- Joins a ball nut to the table of an upright focus slide, and stops the slide at both ends of its travel.
- All positions are from the ball screw's upright axis.
- Nut: shank 28 mm in diameter and 40 mm long, entering from above; four M5 flange screws on a 38 mm circle, at 45°.
- Table: its back is 26 mm in front. Four M6 screws come through it, 64 mm apart across and 32 mm in height.
- Stop: a rubber frame lies 25 to 35 mm behind. Its opening is 66 mm wide and 129 mm high. The table travels 75 mm and must meet the rubber 2 mm past each end.
- Room: a channel 130 mm wide, whose floor is 25 mm behind.
- Force: 3 x 1.27 N m x 0.9 x 2π / 0.005 m = 4.3 kN at the motor's peak torque.
- Make 24 a year, for a clean room.

The stop sets the block's height: 129 mm of opening, less 75 mm of travel and twice 2 mm, leaves 50 mm. That also takes in the whole 40 mm shank of the nut.

I mill the block from 6061-T6, as a T seen from above. The nut's seat is bored in the same set-up as the outline, so the bore stands true to the faces. A 1 mm chamfer leads the nut in.

The body is 80 mm wide, for the table's screws stand 64 mm apart. It ends 20 mm behind the axis, 5 mm short of the channel's floor.

From there a tongue 60 mm wide reaches into the rubber frame, with 3 mm free on each side. It overlaps the rubber by 9 mm, so at peak force it presses with 4,300 / (60 x 9) = 8 MPa. The inner corners carry the cutter's 6.5 mm radius.

The part in build123d (millimetres):

```python
"""Nut block."""

import math
from build123d import *

UP = (0, 0, 1)
FRONT = (1, 0, 0)
RIGHT = (0, 1, 0)
MIDDLE = [(0, 0)]


def both(*sizes, about=0):
    return sorted(about + side * size for size in sizes for side in (-1, 1))


def grid(us, vs):
    return [(u, v) for u in us for v in vs]


def polar(radius, angle):
    return radius * math.cos(math.radians(angle)), radius * math.sin(math.radians(angle))


def circle(diameter, count, start=0):
    return [polar(diameter / 2, start + 360 * k / count) for k in range(count)]


def span(size):
    """A span is (from, to), or one size about zero."""
    return sorted(size) if isinstance(size, (tuple, list)) else (-size / 2, size / 2)


PITCH = {3: 0.5, 4: 0.7, 5: 0.8, 6: 1, 8: 1.25, 10: 1.5, 12: 1.75, 16: 2, 20: 2.5}
LEAD_IN = 1
SCREW_X = 65
BODY_X = 75
CHANNEL_X = 40
WAY = 15
WAY_GAP = 1
FOCUS_TABLE_X = BODY_X + WAY + WAY_GAP
NUT_BLOCK_W = 80
NUT_BLOCK_H = 50
NUT_BLOCK_BACK = -20
NUT_BLOCK_SCREWS, BALL_NUT_SCREWS, BALL_NUT_D = grid(both(32), both(16)), circle(38, 4, 45), 28
TONGUE = (9, 60)
SHOULDER_R = 6.5


def face(out, level, pattern=MIDDLE):
    """Places on the face that looks along out and lies at that coordinate; the pattern gives the other two coordinates."""
    k = [abs(v) for v in out].index(1)
    return [Plane((*p[:k], level, *p[k:]), x_dir=FRONT if k else RIGHT, z_dir=out).location for p in pattern]


def drill(places, diameter, depth):
    with Locations(*places):
        Cylinder(diameter / 2, depth, align=(Align.CENTER, Align.CENTER, Align.MAX), mode=Mode.SUBTRACT)


def pilot_bore(places, diameter, depth):
    drill(places, diameter, depth)
    lead_in(places, diameter, LEAD_IN)


def tap(places, m, depth):
    """Blind tapped holes, drilled three pitches deeper than the thread."""
    drill(places, round(m - PITCH[m], 1), depth + 3 * PITCH[m])
    drill(places, m, depth)


def outline(points, plane):
    """A sketch through points (u, v) or (u, v, corner radius)."""
    with BuildSketch(plane) as sketch:
        Polygon(*[p[:2] for p in points], align=None)
        for u, v, radius in [p for p in points if len(p) == 3]:
            fillet(sketch.vertices().sort_by_distance((u, v, 0))[0], radius)
    return sketch.sketch


def prism(points, axis, length, mode=Mode.ADD):
    """An outline in the other two coordinates, extruded over a span along the axis."""
    plane, way = {"x": (Plane.YZ, FRONT), "y": (Plane.XZ, RIGHT), "z": (Plane.XY, UP)}[axis]
    low, high = span(length)
    extrude(outline(points, Plane(Vector(way) * low, plane.x_dir, plane.z_dir)), high - low, dir=way, mode=mode)


def lead_in(places, diameter, edge):
    """A 45 degree chamfer at the mouth of each bore."""
    with Locations(*places):
        Cone(diameter / 2, diameter / 2 + edge, edge, align=(Align.CENTER, Align.CENTER, Align.MAX), mode=Mode.SUBTRACT)


def tee(levels, wide, narrow):
    """An outline that steps in from its foot to its tip along x, with the cutter's radius at the shoulders."""
    foot, shoulder, tip = levels
    half = [(foot, wide / 2), (shoulder, wide / 2), (shoulder, narrow / 2, SHOULDER_R), (tip, narrow / 2)]
    return half + [(x, -y, *radius) for x, y, *radius in half[::-1]]


front = FOCUS_TABLE_X - SCREW_X
with BuildPart() as part:
    prism(tee((front, NUT_BLOCK_BACK, CHANNEL_X - TONGUE[0] - SCREW_X), NUT_BLOCK_W, TONGUE[1]), "z", NUT_BLOCK_H)
    pilot_bore(face(UP, NUT_BLOCK_H / 2), BALL_NUT_D, NUT_BLOCK_H)
    tap(face(UP, NUT_BLOCK_H / 2, BALL_NUT_SCREWS), 5, 12)
    tap(face(FRONT, front, NUT_BLOCK_SCREWS), 6, 12)

result = part.part
```
